A driverless vehicle's wheel arm is a 20 mm mild steel plate that swings on a fixed 25 mm shaft. One plain bush sits in the plate. We need the piece that carries a second bush, outboard of it.

1. Datum: the plate's outer face, on the shaft's axis. The plate's own bush seat is 28 mm.
2. The second bush is 28 mm outside, enters 20 mm deep, and has a 35 mm flange that bears on the piece's end.
3. The wheel's middle plane lies 31 mm outboard. Its load must fall between the middles of the two bushes.
4. The outer bush carries up to 1.7 kN across the shaft, with a slow swing of 2 degrees either way.
5. A bracket stands 70 mm outboard; bush flange, shims and shaft cap need 10 mm of that.
6. Both seats must be in line.
7. Indoor use; 200 a year.

The bushes must straddle the wheel's load, so length comes first. At 50 mm, the outer bush's middle lies 40 mm from the plate, 9 mm beyond the wheel's plane, and the end stays inside the 60 mm available.

A plain sleeve does the job: thick mild steel tube, sawn 1 mm over length and welded to the plate. Its outside is 45 mm, which backs the 35 mm bush flange out to its rim and leaves an 8.5 mm wall round the 28 mm seat. The load bends the root with 1,700 x 40 = 68 N m; over 7,600 mm³ that is 9 MPa in the tube.

Welding pulls the sleeve out of line. The 28 mm bore is therefore finished afterwards, in line with the plate's seat. The program gives the finished sizes, so the tube starts with a bore of 25 mm or less, which leaves at least 1.5 mm a side. In the same setting the outer end is faced to 50 mm, because the bush's flange bears on it and neither saw nor weld leaves it square.

The bore's outer edge gets a chamfer of 1.5 mm at 45 degrees, in that setting too. Left sharp, it would shave the bush as it is pressed in, and foul the fillet under its flange. The chamfer leaves the bush 18.5 mm of seat, and its flange a ring from 31 to 35 mm to bear on.
 A turned flange with screws would add pieces and still need aligning.

The part in CadQuery (millimetres):

```python
"""Rocker boss."""

import cadquery as cq

BUSH_D = 28
BOSS_D = 45
BOSS_L = 50
BUSH_LEAD = 1.5  # chamfer on the bore's outer edge: it leads the bush in and clears the fillet under its flange


def make_rocker_boss():
    """Carries the rocker's outer bush beyond the wheel's plane, so that the wheel's load falls between the two bushes."""
    return (
        cq.Workplane("XY")
        .circle(BOSS_D / 2)
        .circle(BUSH_D / 2)
        .extrude(BOSS_L)
        .faces(">Z")
        .edges(cq.selectors.RadiusNthSelector(0))
        .chamfer(BUSH_LEAD)
    )


result = make_rocker_boss()
```
